- One of two arms that carry a track's front idler on the tensioning slide of a small carrier.
- Datum: the idler's axis; x forward, z up.
- At the axis: an M12 bolt clamps the idler's fixed axle to the arm's inner face.
- At the rear: the arm is fixed to the end of a steel bridge plate, 12 thick and 52 high, from x = -142 to -130, centred at z = 33.6. The two arms stand 74 mm apart inside.
- Nothing may reach behind x = -142: there the slide's guide stops the fork when it is drawn back.
- The track passes round the axis at a radius of 104 mm.
- Load: with the recoil spring fully compressed, 8.4 kN pushes the idler rearward, half on each arm.
- Mud and stones. 80 a year.

The push runs 33.6 mm below the middle of the bridge, so the arm bends in its own plane as well as being compressed. A flat plate on edge suits that: S355, 6 mm thick, laser-cut and welded without folding.

The rear edge is 52 high, as tall as the bridge, and stops flush with its back. From there two straight edges run to a 20 mm radius round the axle's bolt. The upper edge first stays level for 30 mm, so the arm is at full depth where it leaves the bridge.

At that place it is about 54 mm deep. Each arm's 4.2 kN, 32 mm off centre, gives 46 MPa of bending and 13 MPa of compression: about 60 MPa, low enough for a welded joint that takes shocks.

The hole is 12.5 mm for the M12 bolt. The nose stays far inside the track's 104 mm.

The model, in CadQuery:

```python
"""Fork arm."""

import math
import cadquery as cq

IDLER_X = 864
IDLER_Z = 146
AXLE_HOLE = 12.5
BEAM_TOP = 154
SLIDER = 50
GUIDE_IN = SLIDER + 1.2  # takes a slider 0.5 over size in a fold 0.3 under
SLIDER_Z = BEAM_TOP + GUIDE_IN / 2
FORK_T = 6
FORK_X = 722


def polar(r, angle):
    return r * math.cos(math.radians(angle)), r * math.sin(math.radians(angle))


def tangents(circles):
    """For circles (x, y, r) in anticlockwise order: the outward direction of the straight that leaves each one."""
    return [math.degrees(math.atan2(b[1] - a[1], b[0] - a[0]) - math.acos((a[2] - b[2]) / math.dist(a[:2], b[:2])))
            for a, b in zip(circles, [*circles[1:], circles[0]])]


def make_fork_arm():
    x, z, half = FORK_X - IDLER_X, SLIDER_Z - IDLER_Z, SLIDER / 2 + 1
    r = 20
    start, end = tangents([(x, z - half, 0), (0, 0, r), (x + 30, z + half, 0), (x, z + half, 0)])[:2]
    return (
        cq.Workplane("XZ")
        .moveTo(x, z - half)
        .lineTo(*polar(r, start))
        .threePointArc(polar(r, (start + end) / 2), polar(r, end))
        .lineTo(x + 30, z + half)
        .lineTo(x, z + half)
        .close()
        .moveTo(0, 0)
        .circle(AXLE_HOLE / 2)
        .extrude(FORK_T / 2, both=True)
    )


result = make_fork_arm()
```
